A hose socket is held in an equipment panel by its front flange and, from behind, by this part. Distances are from the flange's rear face.

Requirements:
- Runs on the socket's 11/16-24 UNEF thread, which starts at 0.9 mm and is full up to 17 mm.
- Clamps panels from 1.5 to 11 mm thick, with holes up to 17.7 mm.
- Holds 400 N when the socket is pulled forward.
- Tightened with an ordinary spanner; neighbouring sockets stand at 32 mm centres.
- Indoors, with drips of water, next to bright plated brass.
- 30,000 a year.

With the thickest panel, 17 − 11 = 6 mm of full thread is left, so the nut can be up to 6 mm thick. I make it 4.4 mm. Less the 0.3 mm countersinks, 3.8 mm of thread remains, about 3.6 turns. The pull shears roughly 100 mm² of it at 4 MPa.

It is C360 brass, drilled, tapped, chamfered and parted from drawn hexagon bar in one chucking, so the flats need no milling. It is plated to match the socket. At 20.64 mm across flats it takes a 13/16 inch spanner and still overlaps a 17.7 mm hole by about 1.5 mm at the flats. The corners are turned to 23.6 mm, which leaves over 8 mm to the next nut. Between two neighbours there is then 2 × 32 − 23.6 = 40.4 mm: enough for a ring spanner, about 31 mm across and put on before the hose, but not for an open jaw, about 45 mm across. Both faces are bevelled alike, so it goes on either way round.

CAD program (FreeCAD, mm):

```python
"""Panel nut; x from one of its own faces, not from the socket's flange."""

import math

import FreeCAD as App
import Part
from FreeCAD import Vector

THREAD_D = 17.46
NUT_AF, NUT_D, NUT_T = 20.64, 23.6, 4.4  # 13/16 inch spanner
NUT_FACE_D, NUT_BEVEL, NUT_SINK = 21.6, 0.2, 0.3


def half_section(*points):
    """Half of a turned section, from (x, diameter) points."""
    corners = [Vector(x, 0, d / 2) for x, d in points]
    return Part.Face(Part.makePolygon(corners + corners[:1]))


corner_r = NUT_AF / math.cos(math.pi / 6) / 2
corners = [
    Vector(0, corner_r * math.cos(i * math.pi / 3), corner_r * math.sin(i * math.pi / 3))
    for i in range(6)
]
hexagon = Part.Face(Part.makePolygon(corners + corners[:1])).extrude(Vector(NUT_T, 0, 0))

nut = (
    half_section(
        (NUT_SINK, THREAD_D), (0, THREAD_D + 2 * NUT_SINK), (0, NUT_FACE_D), (NUT_BEVEL, NUT_D),
        (NUT_T - NUT_BEVEL, NUT_D), (NUT_T, NUT_FACE_D), (NUT_T, THREAD_D + 2 * NUT_SINK), (NUT_T - NUT_SINK, THREAD_D))
    .revolve(Vector(0, 0, 0), Vector(1, 0, 0), 360)
    .common(hexagon)
)

result = nut
Part.show(result)
```
